Holds a driven rear wheel's gearmotor and axle bearings under the frame of a 355 kg floor-cleaning robot.

- Datum: the wheel's axis, 110 mm above the floor.
- Frame member: a flat steel face from 134 to 194 mm above the axis. The part stands against it.
- Inner side: gearmotor flange, 112 mm in diameter, with a 62 mm pilot 3 mm long and four M8 threads on a 92 mm circle, at 45° to the vertical.
- Outer side: bearing housing with the same flange, pilot and hole circle; its screws pass through into the gearmotor.
- The wheel's middle plane is 61 mm outside the frame member's face; the tyre begins at 34 mm.
- Load: 1,050 N upward at the tyre, with 315 N sideways at the floor.
- Wet floors and detergent.
- Needed: 600 a year.

Two pilots, each 3 mm long, enter the same hole from opposite sides. A 6 mm plate would let them touch; 8 mm leaves 2 mm between them.

The strength agrees. About the plate's middle, the wheel load gives 1,050 × 57 = 60 N·m, and the side force, 244 mm below the frame member, gives 77 N·m. On a section 120 × 8 mm that makes 137,000 / 1,280 = 107 MPa, against 235 MPa for mild steel. At the centre hole the two bolted flanges back the plate.

The part is a flat laser-cut blank, 120 mm wide, which covers the 112 mm flanges. It runs up the full height of the frame member for a long weld. Its lower corners are rounded by 45 mm, and it ends 50 mm above the floor.

The centre hole is 62.4 mm, which leaves room for the powder coat that follows welding. Four 9 mm holes pass the M8 screws.

The model, in CadQuery:

```python
"""Wheel hanger."""

import cadquery as cq

RAIL_TOP = 304
HANGER_T = 8
WHEEL_D = 220
AXLE_Z = WHEEL_D / 2
FLANGE_PCD = 92
PILOT_D = 62

result = (
    cq.Workplane("XY", origin=(0, -60, 0))
    .box(120, RAIL_TOP - AXLE_Z + 60, HANGER_T, centered=(True, False, False))
    .edges("|Z")
    .edges("<Y")
    .fillet(45)
    .faces(">Z")
    .workplane(origin=(0, 0, 0))
    .hole(PILOT_D + 0.4)
    .polarArray(FLANGE_PCD / 2, 45, 360, 4)
    .hole(9)
)
```
